This part hangs a lifting screw from the head plate of a column. Heights count from the plate's ground seat, on the screw's axis.

- Screw: 60 mm journal. A roller thrust bearing, 60 x 95 x 26, lies from 7 below to 19 above. A second one, 60 x 85 x 17, lies from 70 to 53 below and holds the screw down. A 65 mm bush, 40 long, between them guides it.
- Head plate: 31.25 thick, bore 112, four M12 threads on a 148 circle. The seat is 220 wide.
- Above: a gearbox plate lies flat at 22, with M10 screws at ±66 by ±33.
- Below the plate: a bellows cuff, 110 bore, 30 wide.

The pull is 65 kN in use and 90 at the drive's rating. If a nut strips, it may reach 320 kN once. The upper bearing must be greased from outside. Four a year.

Both bearings and the bush have to share one axis, and four pieces a year pay for no casting. The housing is therefore turned from C45, with the seats of the bush and the upper bearing bored from the flange.

A 180 mm flange, 22 thick, rests on the plate. A 110 mm sleeve drops 77 mm below the seat, which shields the lower bearing and leaves the bellows cuff a place to clamp. The thrust bearings' pockets are 0.2 mm larger than the bearings, so the bush alone guides the screw sideways.

The pull passes up the sleeve's wall beside the upper bearing, the weakest section: 90,000/(π/4 × (110² − 95.2²)) = 38 MPa, and 134 MPa at 320 kN.

M12 heads are sunk 13 mm, so the gearbox plate lies flat. Its M10 threads go through the flange. A grease nipple in the rim feeds the upper bearing by a 5 mm way.

The model, in CadQuery:

```python
"""Thrust housing."""

import math
import cadquery as cq


def polar(radius, angle):
    return radius * math.cos(math.radians(angle)), radius * math.sin(math.radians(angle))


def circle_of(count, radius, start=0):
    return [polar(radius, start + 360 * k / count) for k in range(count)]


def grid(xs, ys):
    return [(x, y) for x in xs for y in ys]


def pair(size):
    return -size, size


CLEAR = {3: 3.4, 4: 4.5, 5: 5.5, 6: 6.6, 8: 9, 10: 11, 12: 13.5, 16: 17.5, 20: 22, 24: 25}
SINK = {3: 6.5, 4: 8, 6: 11, 10: 18, 12: 20, 16: 26}
NIPPLE_D, GREASE_WAY = 6, 5  # DIN 71412 A, M6
LEAD_JOURNAL = 60
SPIGOT_D = 110
THRUST, COUNTER = (LEAD_JOURNAL, 95, 26), (LEAD_JOURNAL, 85, 17)  # 81212 carries the screw, 81112 holds it down
HEAD_BUSH = (LEAD_JOURNAL, 65, 40)
HOUSING_D, HOUSING_T, HOUSING_DROP, THRUST_Z, COUNTER_Z, HOUSING_NIPPLE = 180, 22, 77, -7, -53, -55
HOUSING_SCREWS = circle_of(4, 74)
GEAR_PLATE_SCREWS = grid(pair(66), pair(33))
THRUST_HOUSING = [(COUNTER[1] / 2 + 0.1, -HOUSING_DROP, 1), (SPIGOT_D / 2, -HOUSING_DROP, 1), (SPIGOT_D / 2, 0), (HOUSING_D / 2, 0, 1), (HOUSING_D / 2, HOUSING_T, 1),
                  (THRUST[1] / 2 + 0.1, HOUSING_T, 1), (THRUST[1] / 2 + 0.1, THRUST_Z), (HEAD_BUSH[1] / 2, THRUST_Z, 1), (HEAD_BUSH[1] / 2, COUNTER_Z, 1), (COUNTER[1] / 2 + 0.1, COUNTER_Z)]


def rim_face(angle, radius, z):
    return cq.Plane(origin=(*polar(radius, angle), z), xDir=(*polar(1, angle + 90), 0), normal=(*polar(1, angle), 0))


def chamfered(corners):
    """The points of a turned outline, with its chamfers."""
    points = []
    for before, corner, after in zip(corners[-1:] + corners[:-1], corners, corners[1:] + corners[:1]):
        if len(corner) == 2:
            points.append(corner)
            continue
        for other in (before, after):
            share = corner[2] / math.dist(corner[:2], other[:2])
            points.append(tuple(a + (b - a) * share for a, b in zip(corner[:2], other[:2])))
    return points


HOUSING_PORT = rim_face(HOUSING_NIPPLE, HOUSING_D / 2, HOUSING_T / 2)


def make_thrust_housing():
    return (
        cq.Workplane("XZ")
        .polyline(chamfered(THRUST_HOUSING))
        .close()
        .revolve(360, (0, 0, 0), (0, 1, 0))
        .copyWorkplane(cq.Workplane("XY", origin=(0, 0, HOUSING_T)))
        .pushPoints(HOUSING_SCREWS)
        .cboreHole(CLEAR[12], SINK[12], 13)
        .pushPoints(GEAR_PLATE_SCREWS)
        .hole(10)
        .copyWorkplane(cq.Workplane(HOUSING_PORT))
        .pushPoints([(0, 0)])
        .cboreHole(GREASE_WAY, NIPPLE_D, 8, depth=(HOUSING_D - THRUST[1]) / 2 + 1)
    )


result = make_thrust_housing()
```
